Datum: the pivot axis, z along it; x along the thumb; −y toward the fingers.

- Job: the moving thumb of a prosthetic hand, swinging 43.5°.
- Pivot: a 5 mm pin in two bronze bushes, 7 mm outside, 6 mm long, with 0.4 mm flanges, between side plates whose inner faces are at z ±15.
- The plates are rounded to 7.5 mm radius about the pivot. They are up to 7.4 mm thick at +z and 6.2 mm at −z, and about 6 mm at their edges by the thumb, which puts those at z ±21. The thumb's root should lie flush with their outsides.
- Two 2 mm links, outer faces at z ±5.75, and a spring between them hook on a 3 × 28 mm pin at x −3.3, y −7.8. The links' line of pull passes the pivot at 8.5 mm with the hand shut, and at 5.4 mm with it wide open.
- Rubber cap: hole 6.6 mm across, 12.1 mm deep, countersunk to 7.5 mm, its mouth at x 73, y −2, pointing 25° toward the fingers.
- Load: 90 N across the tip, up to 88 mm from the pivot.
- Sweat under a glove. 2,000 a year.

The links must answer the tip load on a short tail: 90 × 88 / 8.5 = 930 N with the hand shut, and 90 × 88 / 5.4 = 1,470 N with it wide open. That asks for a strong, light piece with a sculpted shape, so the thumb is forged in aluminium 7075-T6. It is parted on its middle plane with 3° of draft, then machined and anodised.

A fork 12 mm wide, cut to 15 mm beyond the pivot, takes links and spring with 0.25 mm a side. Each arm is 8.5 mm thick and holds a whole bush. The hub is faced to 29 mm, so the bush flanges run 0.1 mm from the side plates.

Past the pivot the root is forged up to 42 mm wide, at x 8. That brings it to z ±21, flush with the plates' edges; at 39 mm it would end at z ±19.5, about 1.5 mm a side below them. Shoulders are cut into it 0.4 mm clear of the plates' sweep.

The shank tapers to 7 mm and ends in a 6.5 mm peg for the cap. Its stress is at most 90 × 17 / 27 = 57 MPa.

CAD program (FreeCAD, mm):

```python
"""Thumb."""

import FreeCAD as App
import Part
from FreeCAD import Vector
from math import asin, atan2, cos, degrees, dist, radians, sin, tan


def polar(radius, angle, centre=(0, 0)):
    return centre[0] + radius * cos(radians(angle)), centre[1] + radius * sin(radians(angle))


SHAFT = (0, -55)  # the hand's drive shaft: x and height from the wrist, as for the pivots and CHEEK_PALM
MODULE = 0.7
PINION_TEETH = 12
SECTOR_TEETH = 60
MESH_BEARING = -63
FINGER_PIVOT = polar(MODULE * (PINION_TEETH + SECTOR_TEETH) / 2, MESH_BEARING, SHAFT)
THUMB_PIVOT, THUMB_BEARING = (27, -50), -60
FINGER_THICK, FINGER_GAP = 8.5, 12
DIGIT_WIDTH = FINGER_GAP + 2 * FINGER_THICK
FORGE_DRAFT, FORGE_CORNER = 3, 2
THUMB = ((0, -1, 0, 14, 31, 3), (8, -1, 0, 19, 42, 5), (16, -0.7, 0, 18.5, 34, 6), (24, 0, 0, 16, 22, 5.5), (33, 0.5, 0, 14.5, 14, 5),
         (43, 1, 0, 13, 11, 5), (54, 1, 0, 12, 10, 4.6), (63, 0.5, -5, 10, 9, 4.2), (69, -0.5, -14, 8, 8, 3.7), (73, -2, -25, 7, 7, 3.3))
THUMB_PEG = (6.5, 12)
PEG_ROOT = 0.5
PEG_END = 3
FORK_DEPTH = 15
FORK_CORNER = 5
THUMB_CRANK = (8.5, 247)
THUMB_HUB = (((0, 0, 7.8), (*polar(*THUMB_CRANK), 3.8), (8, -4, 5)), 32)
THUMB_HOLE = ((28.5, 0.5), 2.5)
BUSH_D = 7
CASE_HALF = 15
CHEEK_THICK = 6.2
PALM_HALF = CASE_HALF + CHEEK_THICK
CHEEK_PALM = ((*FINGER_PIVOT, 9), (29, -84.2, -8), (28.5, -73.4, 2.5), (29, -61.5, -4), (*THUMB_PIVOT, 7.5), (25.5, -37, 5.5))
THUMB_SWING, SHOULDER_GAP = (-3.5, 40), 0.4  # degrees, shut and open; the thumb's shoulders clear the cheeks (the side plates) by the gap
PIN_SEAT = 2.98


def band(circles):
    """The outline of a band laid anticlockwise round circles (x, y, radius)."""
    runs = []
    for a, b in zip(circles, (*circles[1:], circles[0])):
        heading = degrees(atan2(b[1] - a[1], b[0] - a[0]) - asin((b[2] - a[2]) / dist(a[:2], b[:2])))
        runs.append((polar(a[2], heading - 90, a), polar(b[2], heading - 90, b), heading, b))
    edges = []
    for (start, end, heading, circle), following in zip(runs, runs[1:] + runs[:1]):
        edges.append(Part.LineSegment(Vector(*start, 0), Vector(*end, 0)).toShape())
        if dist(end, following[0]) > 1e-6:
            # a negative radius bends the band the other way
            turn = (following[2] - heading) % 360 if circle[2] > 0 else -((heading - following[2]) % 360)
            middle = polar(circle[2], heading - 90 + turn / 2, circle)
            edges.append(Part.Arc(Vector(*end, 0), Vector(*middle, 0), Vector(*following[0], 0)).toShape())
    return Part.Wire(edges)


def slab(wire, start, end):
    """An outline drawn on the xy plane, extruded between two heights."""
    return Part.Face(wire.translated(Vector(0, 0, start))).extrude(Vector(0, 0, end - start))


def bore(spot, d, start, end):
    return Part.makeCylinder(d / 2, end - start, Vector(*spot, start))


def across(row, ahead=0):
    """The placement across a digit at one of its rows, or a little ahead of it."""
    x_dir = Vector(*polar(1, row[2] + 90), 0)
    z_dir = Vector(*polar(1, row[2]), 0)
    return App.Placement(Vector(*row[:2], 0) + z_dir * ahead, App.Rotation(x_dir, Vector(0, 0, 1), z_dir, "ZXY"))


def section(width, thick, corner):
    """A shank's outline: drafted both ways from the parting line, with rounded corners."""
    crest = (width - thick * tan(radians(FORGE_DRAFT))) / 2
    side = ((crest, -thick / 2), (width / 2, 0), (crest, thick / 2))
    points = [Vector(x, y, 0) for x, y in (*side, *((-x, -y) for x, y in side))]
    corners = []
    for before, point, after in zip(points[-1:] + points[:-1], points, points[1:] + points[:1]):
        if abs(point.y) > 1:
            back = (before - point).normalize()
            on = (after - point).normalize()
            half = back.getAngle(on) / 2
            reach = corner / tan(half)
            middle = point + (back + on).normalize() * (corner / sin(half) - corner)
            corners.append((point + back * reach, middle, point + on * reach))
        else:
            corners.append((point, None, point))
    edges = []
    for this, following in zip(corners, corners[1:] + corners[:1]):
        edges.append(Part.LineSegment(this[2], following[0]).toShape())
        if following[1] is not None:
            edges.append(Part.Arc(*following).toShape())
    return Part.Wire(edges)


def peg_body(d, length):
    peg = Part.makeCylinder(d / 2, length)
    return peg.makeFillet(PEG_END, [e for e in peg.Edges if e.CenterOfMass.z > length - 0.01])


def digit(rows, hub, peg):
    """A forging, parted on its middle plane: a hub, a shank lofted through the rows, and the peg that takes the cap."""
    circles, height = hub[0], hub[1] / 2
    draft = height * tan(radians(FORGE_DRAFT))
    top = band([(x, y, radius - draft) for x, y, radius in circles]).translated(Vector(0, 0, height))
    upper = Part.makeLoft([band(circles), top], True, True)
    upper = upper.makeFillet(FORGE_CORNER, [e for e in upper.Edges if e.CenterOfMass.z > height - 0.01])
    lower = upper.mirror(Vector(0, 0, 0), Vector(0, 0, 1))

    sections = []
    for row in rows:
        wire = section(*row[3:])
        wire.Placement = across(row)
        sections.append(wire)
    shank = Part.makeLoft(sections, True, False, False, 8)

    # the peg's root narrows at 45 degrees
    width, thick, corner = rows[-1][3:]
    root_end = section(width - 2 * PEG_ROOT / cos(radians(FORGE_DRAFT)), thick - 2 * PEG_ROOT, corner - PEG_ROOT)
    root_end.Placement = across(rows[-1], PEG_ROOT)
    root = Part.makeLoft([sections[-1], root_end], True, True)

    end = peg_body(*peg)
    end.Placement = across(rows[-1])
    body = upper.fuse(lower).removeSplitter()
    return body.multiFuse([shank, root, end]).removeSplitter()


def thumb_body():
    return digit(THUMB, THUMB_HUB, THUMB_PEG)


def thumb_shoulder():
    """What the cheeks sweep on the thumb's sides."""
    shut, wide = THUMB_SWING
    circles = []
    for (x, y, radius), turn in zip(CHEEK_PALM[2:], (shut, shut, 0, wide)):
        spot = App.Rotation(Vector(0, 0, 1), -THUMB_BEARING - turn).multVec(Vector(x, y, 0) - Vector(*THUMB_PIVOT, 0))
        circles.append((spot.x, spot.y, radius + SHOULDER_GAP))
    return band((*circles, (-15, -15, 0)))


thumb = thumb_body()
for start, end in ((DIGIT_WIDTH / 2, PALM_HALF), (-PALM_HALF, -DIGIT_WIDTH / 2)):
    thumb = thumb.cut(slab(thumb_shoulder(), start, end))
for spot, d in (((0, 0), BUSH_D), (polar(*THUMB_CRANK), PIN_SEAT), THUMB_HOLE):
    thumb = thumb.cut(bore(spot, d, -DIGIT_WIDTH, DIGIT_WIDTH))
fork = Part.makeBox(30, 30, FINGER_GAP, Vector(FORK_DEPTH - 30, -15, -FINGER_GAP / 2))
fork = fork.makeFillet(FORK_CORNER, [e for e in fork.Edges if e.BoundBox.YLength > 1])
thumb = thumb.cut(fork)

result = thumb.removeSplitter()
Part.show(result)
```
